- The magnet body of a spring-applied motor brake. It holds the coil and springs and pulls the armature back when powered.
- Datum: mounting face on the axis; distances rearwards, angles from the horizontal.
- Housing: pilot bore 26, in front of the datum; three M4 threads on a 73 circle at 30°, 150° and 270°. The room is 87 across.
- Shaft 16.5, turning at up to 5000 rpm.
- Coil: 44.2 inside, 64.8 outside, 17 long; its leads leave forwards at 90°.
- Pole face at 23. The armature rests 0.2 behind it.
- Six springs, 7 across, 16 long when the brake is on, 78.5 N each.
- Three M4 screws at 90°, 210° and 330° on a 75 circle hold the counter plate.
- Must overcome 498 N at 21.6 V, hot.
- 12,000 a year.

The body is the magnet's iron path, so it must be soft: S235, turned from a sawn slug and zinc plated against rust.

It is 85 across, which fits the room. The coil's groove runs from radius 22 to 32.5 and is 17.5 deep. That leaves a back wall of 5.5 mm, the body's narrowest place for the flux, beside the inner pole. I expect about 900 N of pull, still to be tested.

The springs sit on a 75 circle, outside the coil, so they take nothing from the inner pole. Their 7.5 pockets leave 1.25 mm of wall on both sides. They are 15.8 deep: the spring's 16 less the 0.2 gap.

Springs stand every 60°, with fixing screws and counter-plate threads alternating between them, so no holes meet. The bore is 19, giving the shaft 1.25 all round. A 5 mm hole lets the coil's leads out through the back.

The model, in CadQuery:

```python
"""Brake magnet body. The mounting face is z = 0 and z points forwards, so the pole face is at z = -23; y points up."""

import math
import cadquery as cq

LEAD_IN = 0.5
PLAY = 0.04  # off each spigot's diameter
CLEAR = {2.5: 2.7, 3: 3.4, 4: 4.5, 5: 5.5}
PITCH = {2.5: 0.45, 3: 0.5, 4: 0.7, 5: 0.8}
BRAKE_PILOT_D = 26
BRAKE_D = 85
BRAKE_BODY_L = 23
BRAKE_PCD = 73
SPRING_PCD = 75
BRAKE_GAP = 0.2
COIL_R, COIL_DEEP, COIL_LEAD_D = (22, 32.5), 17.5, 5
SPRINGS = 6
SPRING_FITTED = 16
SPRING_POCKET_D = 7.5
MOUTH = 0.3


def lean(depth, degrees):
    return depth * math.tan(math.radians(degrees))


def rear(z):
    """A plane that faces rearwards; its x runs opposite to the body's."""
    return cq.Workplane(cq.Plane(origin=(0, 0, z), xDir=(-1, 0, 0), normal=(0, 0, -1)))


def tap_drill(d, depth, run_out=3):
    """The drill for a tapped hole, pointing forwards from z = 0; it runs some pitches past the thread and ends in a point."""
    core = (d - PITCH[d]) / 2
    end = depth + run_out * PITCH[d]
    return (
        cq.Workplane("XZ")
        .polyline([(0, 0), (core, 0), (core, end), (0, end + lean(core, 20))])
        .close()
        .revolve(360, (0, 0, 0), (0, 1, 0))
    )


TAPPED = {"plate": 9}  # thread depths
BRAKE_BODY_OUTSIDE = [((BRAKE_PILOT_D - PLAY) / 2 - LEAD_IN, 2.5), ((BRAKE_PILOT_D - PLAY) / 2, 2.5 - LEAD_IN), ((BRAKE_PILOT_D - PLAY) / 2, 0),
                      (BRAKE_D / 2 - LEAD_IN, 0), (BRAKE_D / 2, -LEAD_IN), (BRAKE_D / 2, -BRAKE_BODY_L)]
BRAKE_BODY_BORE, COIL_LEAD = 19, (0, sum(COIL_R) / 2)

face = rear(-BRAKE_BODY_L)
body = (
    cq.Workplane("XZ")
    .polyline([(BRAKE_BODY_BORE / 2, 2.5), *BRAKE_BODY_OUTSIDE, (BRAKE_BODY_BORE / 2, -BRAKE_BODY_L)])
    .close()
    .revolve(360, (0, 0, 0), (0, 1, 0))
)

# coil groove
body = body.copyWorkplane(face).circle(COIL_R[1]).circle(COIL_R[0]).cutBlind(-COIL_DEEP)

# spring pockets
body = (
    body.copyWorkplane(face)
    .polarArray(SPRING_PCD / 2, 0, 360, SPRINGS)
    .cskHole(SPRING_POCKET_D, SPRING_POCKET_D + 2 * MOUTH, 90, depth=SPRING_FITTED - BRAKE_GAP)
)

# brake screws
body = body.copyWorkplane(face).polarArray(BRAKE_PCD / 2, -90, 360, 3).hole(CLEAR[4])

# tapped holes for the spacers
body = (
    body.copyWorkplane(face)
    .polarArray(SPRING_PCD / 2, 90, 360, 3)
    .cskHole(4, 4 + 2 * MOUTH, 90, depth=TAPPED["plate"])
)
drill = tap_drill(4, TAPPED["plate"]).translate((0, SPRING_PCD / 2, -BRAKE_BODY_L))
for k in range(3):
    body = body.cut(drill.rotate((0, 0, 0), (0, 0, 1), k * 120))

# coil lead
body = body.copyWorkplane(face).pushPoints([COIL_LEAD]).hole(COIL_LEAD_D)

result = body
```
